The lid closes the rear of a mobile robot's base and has to come off while the upper body stays on.

Datum: the robot's middle on the floor, y rearward. The lid's top lies at 194 mm; the body's underside is at 260. A scanner stands through the lid at y = 462, with a 76 mm collar, and its head ends at 252. Two 40 mm square posts at x = ±250, y = 365 pass through and can't be removed. They stand on a crossbeam whose top lies at 188. M10 jack screws at x = ±290, y = 365 are turned with a hex key from above; screwed up, they end at 193.

The outline follows the skirt: a circle of 558 mm radius, cut flat at y = 540 and x = ±370, with R125 and R15 blends. The next cover ends at y = 341. The skirt's rim takes M3 screws at (±125, 524) and (±357, 385). The lid bears no load. 150 a year.

Removal decides this part. The lid must rise over the scanner's head at 252 and still fit under the body at 260, so it has to be thinner than 8 mm. The crossbeam at 188 asks for less than 6 mm. At 5 mm the lid passes with 3 mm to spare, lies 1 mm above the crossbeam and stays stiff without folds, which would not fit through.

The posts stay put, so their openings are notches, open toward the robot's middle. They are 44 mm wide, 2 mm clear on each side, and the lifted lid slides off rearward.

A 96 mm hole leaves 10 mm round the scanner's collar. Two 14 mm holes leave 2 mm round the jack screws, which reach up into them, and let the hex key in, so the lid stays on when a dead robot is freed. The front edge lies at y = 343 and leaves a 2 mm seam.

5052 aluminium is light to handle and laser-cuts in one pass. A router then rounds the outer top edge to R4. Four 3.6 mm holes take the M3 screws.

CAD program (CadQuery, mm):

```python
"""Rear lid, drawn turned half round: -Y is rearward here, and z = 0 is the underside, 189 mm above the floor."""

import math
import cadquery as cq

HALF_W = 370
HALF_L = 540  # the rear end mirrors the front
TURN_R = 558
BLEND_R, BLEND_ANGLE = 125, 17  # from the end flat into the turning circle
CORNER_R, CORNER_ANGLE = 15, 40.5  # from the turning circle into the side; a short flat parts each arc from the next
SEAM = 2
BASE_SEAM_Y = 342  # the base parts at the posts, so that lids and skirts come off under the body
SKIRT_Y = BASE_SEAM_Y + SEAM / 2
LID_T, LID_EDGE_R = 5, 4
LID_SCREWS = [(s * x, y) for x, y in ((125, -524), (357, -385)) for s in (-1, 1)]
LIDAR_Y = 462
LIDAR_HOLE = 96
TUBE = 40
POST_X = 250
POST_Y = 365
JACK_X = 290
JACK_KEY_HOLE = 14
SIDES = (1, -1)


def sin(degrees):
    return math.sin(math.radians(degrees))


def cos(degrees):
    return math.cos(math.radians(degrees))


def tan(degrees):
    return math.tan(math.radians(degrees))


def lid_outline():
    """The plan of the lid: flats and arcs by turns, from the seam on one side round to the other."""
    blend_x = (TURN_R - HALF_L * cos(BLEND_ANGLE)) / sin(BLEND_ANGLE)
    blend = BLEND_R * tan(BLEND_ANGLE / 2)
    corner_y = (HALF_W * sin(CORNER_ANGLE) - TURN_R) / cos(CORNER_ANGLE)
    corner = CORNER_R * tan((90 - CORNER_ANGLE) / 2)
    half = [
        (blend_x - blend, -HALF_L),
        (blend_x + blend * cos(BLEND_ANGLE), -HALF_L + blend * sin(BLEND_ANGLE)),
        (TURN_R * sin(BLEND_ANGLE), -TURN_R * cos(BLEND_ANGLE)),
        (TURN_R * sin(CORNER_ANGLE), -TURN_R * cos(CORNER_ANGLE)),
        (HALF_W - corner * cos(CORNER_ANGLE), corner_y - corner * sin(CORNER_ANGLE)),
        (HALF_W, corner_y + corner),
        (HALF_W, -SKIRT_Y),
    ]
    points = [(-x, y) for x, y in half[::-1]] + half
    plan = cq.Workplane("XY").moveTo(*points[0])
    for flat_end, arc_end in zip(points[1:-1:2], points[2:-1:2]):
        plan = plan.lineTo(*flat_end).tangentArcPoint(arc_end, relative=False)
    return plan.lineTo(*points[-1]).close()


def make_base_lid():
    # open notches: the lid lifts over the lidar and slides off the posts
    notches = (
        cq.Workplane("XY")
        .pushPoints([(s * POST_X, TUBE / 2 - POST_Y) for s in SIDES])
        .box(TUBE + 4, 2 * TUBE + 4, LID_T, centered=(True, True, False))
        .edges("|Z")
        .fillet(3)
    )
    return (
        lid_outline()
        .extrude(LID_T)
        .faces(">Z")
        .edges("not >Y")
        .fillet(LID_EDGE_R)
        .faces(">Z")
        .workplane(origin=(0, 0, 0))
        .pushPoints([(0, -LIDAR_Y)])
        .hole(LIDAR_HOLE)
        .pushPoints(LID_SCREWS)
        .hole(3.6)
        .cut(notches)
    )


result = (
    make_base_lid()
    .faces(">Z")
    .workplane(origin=(0, 0, 0))
    .pushPoints([(s * JACK_X, -POST_Y) for s in SIDES])
    .hole(JACK_KEY_HOLE)
)
```
